Small driven wheels, two on each axle, carry a toy robot over hard floors, and 400,000 are needed a year. Each must grip the knurled end of a steel axle, 2 mm across before knurling, 2.2 mm over the knurl and 5 mm long, without slipping at up to 60 mN·m, and carries up to 17 N. A soft tyre, 24 mm outside, 4.1 mm wide and with a bore of 18.9 mm, is stretched on and must not walk off outwards; measured from the gearbox's wall, the axle's end starts at 0.3 mm and the foot's shell leaves 5.9 mm.

The tyre gives the grip on the floor, so the wheel itself only has to be stiff and hold the axle. ABS does that, and the knurl bites into it well.

- The bore tapers for draft, from 2.06 mm behind the chamfer to 1.97 mm at the outer face. Only its outer third is under the plain shaft, so the knurl gives the real hold: at 2.2 mm across it bites in at least 0.07 mm a side. At a radius of 1 mm, 60 mN·m is 60 N round the shaft, so the hub uses the full 5 mm of length. A chamfer leads the axle in.
- The rim is 19.4 mm across, which stretches the tyre by about 2.5%.
- A flange of 21.4 mm on the outer face stops the tyre from walking off. It stays 1.3 mm below the tread, clear of the floor.
- Hub, web and rim are about 1.3 to 1.6 mm thick, so the wheel cools evenly and stays round. The hollow opens towards the gearbox, and the outer face is flat but for the bore.

The part in build123d (millimetres):

```python
"""Wheel. Its inner face lies on z = 0, 0.3 mm from the gearbox's wall, and z runs outward."""

from build123d import *

TYRE_W = 4.1
RIM_D = 19.4
WHEEL_W = 5
AXLE_END_D = 2
PRESSED = 0.03

with BuildPart() as wheel:
    with BuildSketch(Plane.XZ):
        bore, rim = (AXLE_END_D - PRESSED) / 2, RIM_D / 2
        Polygon((bore + 0.045, 0.3), (bore + 0.3, 0), (2.5, 0), (2.6, WHEEL_W - 1.5), (rim - 1.4, WHEEL_W - 1.5), (rim - 1.3, 0), (rim - 0.3, 0), (rim - 0.04, 0.3), (rim, TYRE_W), (rim + 1, TYRE_W), (rim + 1, WHEEL_W), (bore, WHEEL_W), align=None)
    revolve(axis=Axis.Z)

result = wheel.part
```
